Two bent tubes meet end to end in the middle of each landing-skid bow. Design the piece that joins them from inside. Each aircraft has two such joints, so four pieces are needed a year.

Take the butt joint as the datum.

- The tubes are 73.0 mm outside with a 4 mm wall, in 6061-T6.
- They are straight for 124 mm each side of the joint.
- One M8 bolt crosses each tube horizontally, 24 mm from the joint.
- The joint must carry 3.4 kN m of bending in the vertical plane, the moment at which the tubes themselves yield.
- It must slide in by hand and come apart again when a bent skid is replaced.
- It works outdoors, from -10 to +40 °C.

The joint should not be the weak place in the bow. A thick ring, 64.7 mm outside and 50.8 mm inside, has a section modulus of 16,500 mm³ against the tube's 14,200 mm³. At 3.4 kN m it sees 206 MPa, below the 240 MPa yield of 6061-T6.

The tube's bore is 65.0 mm, which leaves about 0.16 mm a side for sliding. That holds only at the nominal wall: bought tube varies by more, and a wall 0.16 mm too thick takes up all the room. So measure both bores before turning, and make the sleeve 0.3 mm smaller than the tighter one; even at 64.0 mm outside it would see only 219 MPa. Measure again when a skid is replaced. Grease the sleeve as it goes in, or the damp gap corrodes and holds it fast. A length of 240 mm puts 120 mm in each tube and stops just short of the bends. A 1 mm chamfer on both outer ends helps it enter.

The two 8.5 mm cross holes lie 24 mm either side of the middle. They run horizontally, at the neutral axis of the vertical bending, where they cost little strength.

It is turned from thick tube, which leaves little metal to remove, then cross-drilled in a jig.

CAD program (CadQuery, mm):

```python
"""Skid sleeve. z runs along the tubes from one end of the sleeve, so the butt joint lies at z = 120; x is horizontal, along the bolts."""

import cadquery as cq

SLEEVE, SLEEVE_BOLT = (64.7, 50.8, 240), 24


def ring(bore, outside, length, edge=0):
    part = cq.Workplane("XY").circle(outside / 2).extrude(length)
    if edge:
        part = part.faces("<Z or >Z").edges().chamfer(edge)
    return part.cut(cq.Workplane("XY").circle(bore / 2).extrude(length))


SLEEVE_HOLES = [(0, SLEEVE[2] / 2 + x) for x in (-SLEEVE_BOLT, SLEEVE_BOLT)]

bolts = cq.Workplane("YZ").pushPoints(SLEEVE_HOLES).circle(8.5 / 2).extrude(36, both=True)

result = ring(SLEEVE[1], SLEEVE[0], SLEEVE[2], 1).cut(bolts)
```
